Two robot arms are mounted back to back, and this part joins them to the post below and the neck above. Datum: the arms' common axis, which runs from side to side.

- Each arm base has a 29.7 mm spigot, 3 mm long, and four M6 screws on a 52 mm circle. One arm is turned so that its screws fall midway between the other's.
- The post is a 35 mm square tube that ends 62 mm below the axis. The neck is a 40 mm square tube that starts 62 mm above it. Both are stainless, and can be slotted to suit and welded.
- A robe's loop hangs on an M6 screw, 76 mm above the axis, at the neck's front.

One arm held out sideways with its load bends the part by about 50 N m across the robot. Users also lean on it with 180 N from any side, or hang on it with 300 N. One a year.

One flat plate can be everything here: a 100 mm disc between the arms, with a tongue down into the post and another up into the neck. It is laser-cut from stainless 304, which welds to both tubes.

Thickness is 10 mm. The M6 screws then get a full thread, and the two spigots, 3 mm each, don't meet in the 30 mm centre hole. Eight tapped holes on the 52 mm circle serve both arms, each through the full thickness.

The weak section is the lower tongue, between the disc and the post's end. It is 41 mm wide, so 41 x 10² / 6 = 683 mm3, and 50 N m gives 73 MPa.

The tongues reach 100 mm down and 86 mm up, which puts 38 and 24 mm inside the slotted tubes. Each is 6 mm wider than its tube, so 3 mm stands out on either side as a land for the weld. The robe's screw goes into the upper tongue's front edge: M6, 13 mm deep, with 2 mm of plate left on each side.

The model, in FreeCAD:

```python
"""Shoulder bracket, lying flat on z = 0: the arms' axis is z, up is +y, and the robot's front is toward -x."""

import math
import FreeCAD as App
import Part
from FreeCAD import Vector

COLUMN = 40
SLIDER = 35
BRACKET_T = 10
BRACKET_D = 100
BRACKET_TAIL = 100
BRACKET_HORN = 86
WELD_LAND = 3
MOUNT_CIRCLE, MOUNT_PILOT, MOUNT_FIRST = 52, 30, 22.5
NECK_SCREW_Z = 76
NECK_SCREW_TAP = (13, 16)
TAP_DRILL = {2: 1.6, 3: 2.5, 4: 3.3, 6: 5, 8: 6.8, 10: 8.5}


def tapped(d, depth, drilled, at, into):
    """A blind tapped hole from a point into the part, with its pilot and the drill's point."""
    core = TAP_DRILL[d]
    thread = Part.makeCylinder(d / 2, depth, at, into)
    pilot = Part.makeCylinder(core / 2, drilled - depth, at + into * depth, into)
    point = Part.makeCone(core / 2, 0, core / 2 / math.tan(math.radians(70)), at + into * drilled, into)
    return thread.fuse([pilot, point])


def bracket_blank():
    """The disc between the arms, with a tongue for the post below (SLIDER wide) and one for the neck above (COLUMN wide)."""
    blank = Part.makeCylinder(BRACKET_D / 2, BRACKET_T)
    for wide, tip, low in ((SLIDER, BRACKET_TAIL, -BRACKET_TAIL), (COLUMN, BRACKET_HORN, 0)):
        width = wide + 2 * WELD_LAND
        tongue = Part.makeBox(width, tip, BRACKET_T, Vector(-width / 2, low, 0))
        upright = [e for e in tongue.Edges if abs(e.CenterOfMass.z - BRACKET_T / 2) < 1e-3]
        blank = blank.fuse(tongue.makeFillet(2, upright))
    return blank.removeSplitter().cut(Part.makeCylinder(MOUNT_PILOT / 2, BRACKET_T))


NECK_SCREW = Vector(-COLUMN / 2 - WELD_LAND, NECK_SCREW_Z, BRACKET_T / 2)

piece = bracket_blank()
for k in range(8):
    a = math.radians(MOUNT_FIRST + k * 45)
    at = Vector(MOUNT_CIRCLE / 2 * math.cos(a), MOUNT_CIRCLE / 2 * math.sin(a), 0)
    piece = piece.cut(Part.makeCylinder(3, BRACKET_T, at))
piece = piece.cut(tapped(6, *NECK_SCREW_TAP, NECK_SCREW, Vector(1, 0, 0)))

result = piece.removeSplitter()
Part.show(result)
```
